This is the front half of the outer shell round a robot's locked box. Standing staff read a screen and present a card here.

Datum: floor under the robot's centre, x right, y forward, z up, mm.

- Rear shell: meets it at y 0 with a 1 mm joint; 532 wide, z 524 to 842, top edge radius 32.
- Box top: its edge lies at x ±189 and y 117, up to z 841, with 1 mm of foam seal round it.
- Screen: glass 182 x 118 on a body 165 x 100 x 10. Card reader: glass 66 x 118 on a body 52 x 100 x 10. Both are bonded on from outside, side by side.
- Depth camera: looks forward from y 190, z 706, through a 112 x 38 pane.
- Service port: 16 mm thread, z 660.
- M4 fixing points: posts ending at (±207, 136), facing 45° outward, z 581 and 768; threads in the sides at (±263, 12), z 581.
- Nothing beyond y 270. Disinfectant; 40 a year.

A shell this large at 40 a year calls for a cheap tool, so it is vacuum-formed from ABS with a 3 mm wall, then routed and drilled. It leaves the tool forwards, and every face must allow that: the roof falls by 1.2°, the console's flanks taper inwards, and its underside slopes at 20°.

The screen lies on a console that slopes at 32°, so someone standing looks down onto it. The console reaches y 249, within the limit. Screen and reader share it with 17 mm between their glasses.

Each opening is 6 mm smaller than its glass on every side. That leaves a ledge for the bond and hides the cut edge; the screen's 170 x 106 mm opening still clears its body. The camera's pane gets the same ledge, and the port a 16.2 mm hole.

Six 4.5 mm holes match the fixing points. The corners are 195 mm arcs, so the screws at 45° stand square to the skin.

The model, in CadQuery:

```python
"""Box front."""

import math
import cadquery as cq

WALL = 3  # all formed and rolled covers
DRAFT = 1.2
SEAM = 0.5  # half the gap: pedestal and box are formed in a front and a rear half
BASE_R = 270
BOX_HALF, BOX_FRONT, BOX_Z0, BOX_TOP = 266, 195, 524, 842
BOX_EDGE, BOX_CHIN, CHIN_Z = 32, 34, 517  # top and bottom radii; the bottom one would run out at CHIN_Z
BROW_Y, SLOPE = 118, 32
CONSOLE_Y, CONSOLE_Z, CONSOLE_L, CONSOLE_HALF, CONSOLE_UNDER = 124, 842.5, 164, 156, 20
SCREEN_X, SCREEN_W, READER_X, READER_W, SCREEN_H, SCREEN_DOWN, BEZEL = -44, 182, 97, 66, 118, 74, 6
CAMERA_Z = 706
CAMERA_W = 112
CAMERA_H = 38
PORT_Z, PORT_HOLE = 660, 16.2
SHELL_SCREW_Z = (581, 768)
SHELL_FRONT_ANGLE = 45
SEAM_SCREW_ANGLE = 3.5
TRAY_HALF, TRAY_Y0, TRAY_Y1, TRAY_CORNER = 190, -167, 118, 60  # the shells' opening round the box top
TOP_Z0 = 825
RIM_T = 3
CUT_OUT_R = 8
RIM_Z = TOP_Z0 - RIM_T
CLEAR = {3: 3.4, 4: 4.5, 5: 5.5, 6: 6.6, 8: 9}
SIDES = (1, -1)  # right, left
CORNER_X = BOX_HALF - BOX_FRONT  # where the box's corner arcs are centred


def sin(angle):
    return math.sin(math.radians(angle))


def cos(angle):
    return math.cos(math.radians(angle))


def tan(angle):
    return math.tan(math.radians(angle))


def radial(angle, r, z, x=0):
    """A plane that faces outward, at an angle from the front (toward the left) about the upright through x."""
    return cq.Plane(
        origin=(x - r * sin(angle), r * cos(angle), z),
        xDir=(-cos(angle), -sin(angle), 0),
        normal=(-sin(angle), cos(angle), 0),
    )


def on_console(x):
    """A plane on the console's slope, at the height of the screen's centre."""
    return cq.Plane(
        origin=(x, CONSOLE_Y + SCREEN_DOWN * cos(SLOPE), CONSOLE_Z - SCREEN_DOWN * sin(SLOPE)),
        xDir=(1, 0, 0),
        normal=(0, sin(SLOPE), cos(SLOPE)),
    )


SHELL_SCREWS = [radial(-s * SHELL_FRONT_ANGLE, BOX_FRONT, z, s * CORNER_X) for s in SIDES for z in SHELL_SCREW_Z]
SEAM_SCREWS = [radial(s * (SEAM_SCREW_ANGLE - 90), BOX_FRONT, SHELL_SCREW_Z[0], s * CORNER_X) for s in SIDES]
SCREEN, READER = on_console(SCREEN_X), on_console(READER_X)
CAMERA = radial(0, BOX_FRONT, CAMERA_Z)
PORT = radial(0, BOX_FRONT, PORT_Z)


def side_profile(points, half, inset):
    """A prism across the box, from its outline in side view."""
    profile = cq.Workplane("YZ", origin=(-half, 0, 0)).polyline(points).close()
    if inset:
        profile = profile.offset2D(-inset, "intersection")
    return profile.extrude(2 * half)


def nearest(y, z):
    return cq.selectors.NearestToPointSelector((0, y, z))


def drill(d, place, depth):
    """A hole that runs in from the given place."""
    return cq.Workplane(place).workplane(offset=1).circle(d / 2).extrude(-(depth + 1))


def cut_out(place, w, h):
    window = cq.Sketch().rect(w - 2 * BEZEL, h - 2 * BEZEL).vertices().fillet(CUT_OUT_R)
    return cq.Workplane(place).workplane(offset=-WALL - 1).placeSketch(window).extrude(WALL + 2)


def box_body(inset):
    """The front half of the box, which runs on straight past the seam."""
    past = 20
    half, front = BOX_HALF - inset, BOX_FRONT - inset
    r = front
    plan = (
        cq.Workplane("XY", origin=(0, 0, CHIN_Z + inset))
        .moveTo(-half, -past)
        .lineTo(half, -past)
        .lineTo(half, 0)
        .threePointArc((CORNER_X + r * cos(45), r * sin(45)), (CORNER_X, front))
        .lineTo(-CORNER_X, front)
        .threePointArc((-CORNER_X - r * cos(45), r * sin(45)), (-half, 0))
        .close()
        .extrude(BOX_TOP)
    )

    def roof(y):
        return BOX_TOP - y * tan(DRAFT)

    side = side_profile(
        [
            (-50, 0),
            (260, 0),
            (260, roof(BROW_Y) - (260 - BROW_Y) * tan(SLOPE)),
            (BROW_Y, roof(BROW_Y)),
            (-50, roof(-50)),
        ],
        BASE_R,
        inset,
    )
    side = side.edges(nearest(BROW_Y, roof(BROW_Y))).fillet(50 - inset)

    def across(e):
        return e.geomType() == "LINE" and e.Length() > BOX_HALF

    return (
        plan.intersect(side)
        .edges()
        .filter(lambda e: e.BoundingBox().zmin > CAMERA_Z and not across(e))
        .fillet(BOX_EDGE - inset)
        .faces("<Z")
        .edges("not <Y")
        .fillet(BOX_CHIN - inset)
    )


def console_body(inset):
    root, tip_y, tip_z = 80, CONSOLE_Y + CONSOLE_L * cos(SLOPE), CONSOLE_Z - CONSOLE_L * sin(SLOPE)
    side = side_profile(
        [
            (root, tip_z - (tip_y - root) * tan(CONSOLE_UNDER)),
            (tip_y, tip_z),
            (CONSOLE_Y, CONSOLE_Z),
            (root, CONSOLE_Z + 1),
        ],
        CONSOLE_HALF + 4,
        inset,
    )
    side = side.edges(nearest(tip_y, tip_z)).fillet(11 - inset)
    side = side.edges(nearest(CONSOLE_Y, CONSOLE_Z)).fillet(25 - inset)

    back, front = CONSOLE_HALF - inset, CONSOLE_HALF - 8 - inset
    plan = (
        cq.Workplane("XY", origin=(0, 0, BOX_Z0))
        .polyline([(back, 60), (front, BASE_R), (-front, BASE_R), (-back, 60)])
        .close()
        .extrude(BOX_TOP)
    )
    return (
        side.intersect(plan)
        .faces("<X or >X")
        .edges()
        .filter(lambda e: e.BoundingBox().ymax > root + inset + 1)
        .fillet(9 - inset)
    )


def box_form(inset=0):
    body, console = box_body(inset), console_body(inset)
    skins = body.shells().val(), console.shells().val()

    def in_joint(e):
        middle = e.positionAt(0.5)
        point = cq.Vertex.makeVertex(*middle.toTuple())
        return middle.y > 85 and all(s.distance(point) < 0.01 for s in skins)

    return body.union(console).edges().filter(in_joint).fillet(6 + inset)


def box_shell():
    front_half = cq.Workplane("XY", origin=(0, SEAM, BOX_Z0)).box(
        600, 300, BOX_TOP + 10 - BOX_Z0, centered=(True, False, False)
    )
    tray = (
        cq.Workplane("XY", origin=(0, (TRAY_Y0 + TRAY_Y1) / 2, RIM_Z))
        .rect(2 * TRAY_HALF, TRAY_Y1 - TRAY_Y0)
        .extrude(30)
        .edges("|Z")
        .fillet(TRAY_CORNER)
    )
    shell = box_form().cut(box_form(WALL)).intersect(front_half).cut(tray)
    for place in SHELL_SCREWS + SEAM_SCREWS:
        shell = shell.cut(drill(CLEAR[4], place, 6))
    return shell


def make_box_front():
    shell = box_shell()
    for place, w, h in ((SCREEN, SCREEN_W, SCREEN_H), (READER, READER_W, SCREEN_H), (CAMERA, CAMERA_W, CAMERA_H)):
        shell = shell.cut(cut_out(place, w, h))
    return shell.cut(drill(PORT_HOLE, PORT, 6))


result = make_box_front()
```
